A hanging instrument box needs its lid, and the whole box hangs from it. Datum: middle of the lid's top face, z down, back toward +y.

Four rail clamps stand on top. Their M3 threads open downward at x = ±66 and ±75.5, y = ±68. In a hard landing each clamp pulls up with 45 N. Inside, two posts with M4 threads reach the lid at x = ±64, y = -40; they and the back wall carry the box while its cover is off.

The back wall's inner face lies at y = 78.5, with M3 screw holes at x = ±60, z = 11. The removable cover's inner faces lie at x = ±83.5 and y = -78.5, with screw holes in its sides at y = ±55, z = 11. The cover must slide past easily after painting, and the screws through the cover and the back wall go in from outside. Make 60 a year.

The clamps pull near the side edges, so the lid needs stiff edges more than a thick middle. I make it a shallow tray of 1.5 mm 5052-H32, laser-cut and folded, with 18 mm flanges on all four sides. The outer clamp screws sit under 8 mm from a flange, so the flat sheet has little span to bend over.

The back flange lies directly on the back wall. The other three stand 0.4 mm inside the cover, which leaves play for the scatter of the bends and the paint. The flanges stop short of the corners, so the bends do not run into each other.

Screws come from outside into thin sheet, so the flanges have six 4.2 mm holes for M3 press nuts: two on each side and two at the back. The front needs none. Eight 3.4 mm holes pass the clamps' screws from below, and two of 4.5 mm the posts' screws from above.

The part in build123d (millimetres):

```python
"""Box lid."""

import math
from build123d import *

CLEAR = {2.5: 2.9, 3: 3.4, 4: 4.5}
CLINCH_HOLE = 4.2
PAYLOAD_RAIL = (75, 441.5)
RAIL_CLAMP_Y = 68
RAIL_CLAMP_SCREWS = (-9, 0.5)
BOX_W = 170
BOX_D = 160
BOX_H = 200
SHEET = 1.5
BEND_R = 1.5
LID_FLANGE = 18
BOX_GAP = 0.4
LID_SCREW_Z = 189
FRONT_SCREW_X = 60
SIDE_SCREW_Y = 55
LID_POSTS = [(-64, -40), (64, -40)]  # the box hangs on these and on its back wall while the cover is off
Z, X, Y = (0, 0, 1), (1, 0, 0), (0, 1, 0)


def rounded_path(corners, closed):
    """Lines through corners, each (point, radius), joined by arcs."""
    edges, ends = [], []
    for k, (p, r) in enumerate(corners):
        if not r:
            ends.append((p, p))
            continue
        a, b = (corners[k - 1][0] - p).normalized(), (corners[(k + 1) % len(corners)][0] - p).normalized()
        half = math.acos(a.dot(b)) / 2
        ends.append((p + a * (r / math.tan(half)), p + b * (r / math.tan(half))))
        edges.append(Edge.make_three_point_arc(ends[-1][0], p + (a + b).normalized() * (r / math.sin(half) - r), ends[-1][1]))
    edges += [Edge.make_line(a[1], b[0]) for a, b in zip(ends, ends[1:] + ends[:closed]) if (a[1] - b[0]).length > 1e-6]
    return Wire(edges)


def outline(*corners):
    """A face in XY from corners (x, y) or (x, y, radius)."""
    face = Face(rounded_path([(Vector(c[0], c[1]), c[2] if len(c) > 2 else 0) for c in corners], True))
    return face if face.normal_at().Z > 0 else -face


def drill(at, along, d, depth):
    add(Solid.make_cylinder(d / 2, depth, Plane(at, z_dir=along)), mode=Mode.SUBTRACT)


def block(x, y, z, mode=Mode.ADD):
    """A box between the bounds x, y and z."""
    add(Solid.make_box(x[1] - x[0], y[1] - y[0], z[1] - z[0], Plane((x[0], y[0], z[0]))), mode=mode)


def span(width, middle=0):
    return middle - width / 2, middle + width / 2


BEND_OUT = BEND_R + SHEET
INNER_X, INNER_Y = BOX_W / 2 - SHEET, BOX_D / 2 - SHEET
SIDE_X = INNER_X - BOX_GAP  # outer face of the side flanges, and edge of the back wall
FLAT_X, FLAT_Y = SIDE_X - BEND_OUT, INNER_Y - BEND_OUT  # half the lid's flat; its front edge stops BOX_GAP short of this
FLANGE_X, FLANGE_Y = FLAT_X - 1.5, FLAT_Y - 1.5 - BOX_GAP  # half the length of the lid's flanges


def flange(angle, face, half, height):
    """A flange that stands up from the sheet at z = 0; its outer face lies at face along the direction angle."""
    section = outline((face - BEND_OUT, 0), (face, 0, BEND_OUT), (face, height), (face - SHEET, height), (face - SHEET, SHEET, BEND_R), (face - BEND_OUT, SHEET))
    extrude(Rot(0, 0, angle) * (Plane.XZ * section), half, both=True)


def wall_hole(x, y, z, d):
    """A hole in the wall or flange that stands at x or y."""
    along = X if abs(x) > abs(y) else Y
    drill(Vector(x, y, z) - Vector(along) * 2 * SHEET, along, d, 4 * SHEET)


def lid_screws():
    return [(x, y, LID_SCREW_Z) for x in (-INNER_X, INNER_X) for y in span(2 * SIDE_SCREW_Y)] + [(x, INNER_Y, LID_SCREW_Z) for x in span(2 * FRONT_SCREW_X)]


def clamp_screws():
    return [(sx * (PAYLOAD_RAIL[0] + x), sy * RAIL_CLAMP_Y) for sx in (1, -1) for sy in (-1, 1) for x in RAIL_CLAMP_SCREWS]


with BuildPart() as lid:  # drawn on its back
    block(span(2 * FLAT_X), (BOX_GAP - FLAT_Y, FLAT_Y), (0, SHEET))
    for angle, face, half in ((0, SIDE_X, FLANGE_Y), (180, SIDE_X, FLANGE_Y), (90, INNER_Y, FLANGE_X), (270, INNER_Y - BOX_GAP, FLANGE_X)):
        flange(angle, face, half, LID_FLANGE)
    for x, y, z in lid_screws():
        wall_hole(x, y, BOX_H - z, CLINCH_HOLE)
    for x, y in clamp_screws():
        drill((x, y, 0), Z, CLEAR[3], SHEET)
    for x, y in LID_POSTS:
        drill((x, y, 0), Z, CLEAR[4], SHEET)

result = lid.part
```
